On a walking robot's right thigh, this part holds the outer end of the 25 mm knee axle, 290 mm down from the hip axis, against 2.6 kN along the thigh at the knee drive's peak. It lies on the thigh frame's flat outer face, where, as (down, forward) from the hip axis in mm, there are M4 threads at (88, 47), (88, −51), (205, 39), (250, 27) and (207, −16), and 6 mm dowels standing 6 mm proud at (101, 47) and (228, 35). A drive 106 mm across passes through at (148, 0), a plug on the folding shin sweeps within 24 mm of (177, −74), and the axle's 40 mm head, with four screw holes on a 32 mm circle, rests on the outside, as does a cable clip, whose M4 screw goes into this part at (210, −30); 200 a year, indoors.

Everything here lies in one plane, so a plate milled on both sides does the job. At 7 mm of 7075, the axle's pressure is 2.6 kN / (25 × 7 mm) = 15 MPa, and M4 heads can sink 4.2 mm with 2.8 mm left under them.

The dowels place the axle's bore and take its force. The force passes 35 mm beside the one nearer the knee, so the other, 127 mm further up, must keep the plate from turning, with 2.6 kN × 35 / 127 = 0.7 kN. The nearer one then bears 2.7 kN in all, or 75 MPa over 6 × 6 mm; the screws only clamp. Four M3 threads round the bore hold the axle's head.

The drive's opening is 107.5 mm, with a 6 mm rim round it. At the rear, the scallop for the plug leaves a strip of only 1.7 mm. That is acceptable because one dowel and three screws lie between drive and knee, so only the upper dowel's 0.7 kN must pass the opening. It pulls the strip with about 0.33 kN, or 28 MPa, but also bends it as the opening is pushed out of round, to some 300 MPa in all, and bends the rim in front with some 240 MPa; 7075 bears about 500. A pocket 3 mm deep saves weight between drive and knee.

CAD program (FreeCAD, mm):

```python
"""Right outer cheek."""

import math
import FreeCAD as App
import Part
from FreeCAD import Vector

THIGH = 290
CLEAR = {2: 2.4, 2.5: 2.9, 3: 3.4, 4: 4.5, 5: 5.5, 6: 6.6, 8: 9}
SINK = {3: 6.2, 4: 7.6, 5: 9.4, 6: 11}  # counterbores, each 0.2 deeper than the head is high
LEAD_IN = 0.5
LARGE_BODY = 106
OUTER_T = 7
KNEE_DRIVE_S = 148
DRIVE_R = 60
KNEE_R = 35
CHEEK_SCREWS_AT = ((88, 47), (88, -51), (205, 39), (250, 27))
OUTER_SCREW_AT = (207, -16)
CLIP_AT = (210, -30)
PLUG_SCALLOP = (177, -74, 24)  # in the outer cheek's rear edge, for the upper ankle drive's plug at the knee's full bend
TAPER_BORE = 25  # bore
AXLE_SCREWS_CIRCLE, AXLE_SCREWS_COUNT, AXLE_SCREWS_M = 32, 4, 3
DOWEL, DOWELS_AT, DOWEL_SNUG = 6, ((101, 47), (228, 35)), 0.03  # two in each face of the frame line up both cheeks' bores and take the axle's force
Z = Vector(0, 0, 1)


def polar(radius, angle):
    return radius * math.cos(math.radians(angle)), radius * math.sin(math.radians(angle))


def pattern(circle, count):
    step = 360 / count
    return [polar(circle / 2, (k + 0.5) * step) for k in range(count)]


def belt(*circles):
    """The outline of a belt laid anticlockwise round circles (x, y, r): a negative r is a hollow, 0 a corner."""
    following = circles[1:] + circles[:1]
    runs = []
    for (x0, y0, r0), (x1, y1, r1) in zip(circles, following):
        turn = math.atan2(y1 - y0, x1 - x0) - math.acos((r0 - r1) / math.hypot(x1 - x0, y1 - y0))
        out = Vector(math.cos(turn), math.sin(turn), 0)
        runs.append((Vector(x0, y0, 0) + out * r0, Vector(x1, y1, 0) + out * r1))
    edges = []
    for (a, b), (c, _), (x, y, r) in zip(runs, runs[1:] + runs[:1], following):
        edges.append(Part.LineSegment(a, b).toShape())
        if (c - b).Length > 1e-4:
            centre = Vector(x, y, 0)
            middle = (b - centre) + (c - centre)
            middle.normalize()
            edges.append(Part.Arc(b, centre + middle * abs(r), c).toShape())
    return Part.Face(Part.Wire(edges))


def pad(face, low, high):
    """Extrudes a sketch between two heights."""
    return face.translated(Z * low).extrude(Z * (high - low))


def holes(points, d):
    return [Part.makeCylinder(d / 2, OUTER_T, Vector(x, y, 0)) for x, y in points]


def counterbored(points, m):
    floor = OUTER_T - m - 0.2
    tools = []
    for x, y in points:
        tools.append(Part.makeCylinder(CLEAR[m] / 2, floor, Vector(x, y, 0)))
        tools.append(Part.makeCylinder(SINK[m] / 2, OUTER_T - floor, Vector(x, y, floor)))
    return tools


def bored(points, d, z, inward):
    """A fitting bore with its lead-in."""
    tools = []
    for x, y in points:
        mouth = Vector(x, y, z)
        tools.append(Part.makeCone(d / 2 + LEAD_IN, d / 2, LEAD_IN, mouth, inward))
        tools.append(Part.makeCylinder(d / 2, OUTER_T - LEAD_IN, mouth + inward * LEAD_IN, inward))
    return tools


def pear():
    (s0, n0), (s1, n1) = CHEEK_SCREWS_AT[:2]
    return belt((s0, n0, 8), (s1, n1, 8), (KNEE_DRIVE_S, 0, DRIVE_R), (THIGH, 0, KNEE_R), (KNEE_DRIVE_S, 0, DRIVE_R))


part = pad(pear(), 0, OUTER_T)
part = part.cut(holes([(KNEE_DRIVE_S, 0)], LARGE_BODY + 1.5))
part = part.cut(holes([PLUG_SCALLOP[:2]], 2 * PLUG_SCALLOP[2]))
part = part.cut(pad(belt((228, -27, 9), (254, -22, 9), (252, 7, 9), (226, 20, 9)), OUTER_T - 3, OUTER_T))
part = part.cut(bored([(THIGH, 0)], TAPER_BORE, OUTER_T, -Z))
part = part.cut(bored(DOWELS_AT, DOWEL + DOWEL_SNUG, 0, Z))
part = part.cut(counterbored([*CHEEK_SCREWS_AT, OUTER_SCREW_AT], 4))
part = part.cut(holes([CLIP_AT], 4))
part = part.cut(holes([(THIGH + x, y) for x, y in pattern(AXLE_SCREWS_CIRCLE, AXLE_SCREWS_COUNT)], AXLE_SCREWS_M))

result = part
Part.show(result)
```
